- A pair of these joins the knee of a breaker's toggle to the crossbar that moves all three contacts.
- Datum: the axis of the crossbar's 3 mm cross pin, at the mechanism's centre plane, contacts closed.
- The knee pin, also 3 mm, is then 3.1 mm toward the load end and 14.5 mm toward the front.
- Sideways, each link runs between a contact arm, 2 mm from the centre plane, and a slot wall at 3.1 mm. The slot's floor is 5.2 mm from the cross pin's axis.
- The cross pin is 13 mm from the crossbar's axis, and the contact tips 41 mm. Play here therefore takes away contact travel.
- Load on the pair, whose line passes 12.7 mm from the crossbar's axis when closed: 3 × 11.5 N × 41/12.7 = 111 N of thrust, and a smaller pull when open.
- It must last 8,000 operations, greased. 400,000 are needed a year.

Two pins and a narrow slot set the task: hold 14.8 mm between centres, with little play, in 1.1 mm of width. A flat link of 0.8 mm strip does this and keeps 0.3 mm free sideways.

The holes are 3.1 mm for 3 mm pins. Each 0.1 mm of play grows to 0.1 × 41/13 = 0.3 mm at the contact tips, so the holes must not wear. The link is therefore stamped from 16MnCr5 and case hardened.

The link is 5.8 mm wide, with well-rounded ends that turn above the slot's floor. Beside each hole 1.35 mm of metal is left. Even if each link's half of the 111 N were a pull, that section would see only 56/(2 × 1.35 × 0.8) = 26 MPa. The pins press with 56/(3 × 0.8) = 23 MPa. Wear governs here, not strength. The outline is symmetrical, so a link fits either way round and on either side.

The model, in OpenSCAD:

```openscad
// Lower link, lying along +Y from the cross pin's hole. The origin is on that hole's axis, at mid-thickness.
// In the breaker the links stand 2.5 mm to each side of the centre plane. With the contacts closed,
// they point to the front and lean 12 degrees toward the load end.
// WRIST and KNEE are the two pins' places in the breaker: [toward the line end, toward the front].

$fn = 96;

WRIST = [6, 16];
KNEE = [2.9, 30.5];
PIN = 3;
PLAY = 0.1;
LINK_T = 0.8;

LOWER = norm(KNEE - WRIST);

EYE = 2.9;
CORNER_R = EYE - 0.2;

module lower_outline() {
    offset(r = CORNER_R)
        offset(delta = -CORNER_R)
            translate([-EYE, -EYE])
                square([LOWER + 2 * EYE, 2 * EYE]);
}

module lower_holes() {
    for (y = [0, LOWER])
        translate([y, 0])
            circle(d = PIN + PLAY);
}

module link() {
    rotate([90, 0, 90])
        linear_extrude(height = LINK_T, center = true)
            difference() {
                lower_outline();
                lower_holes();
            }
}

link();
```
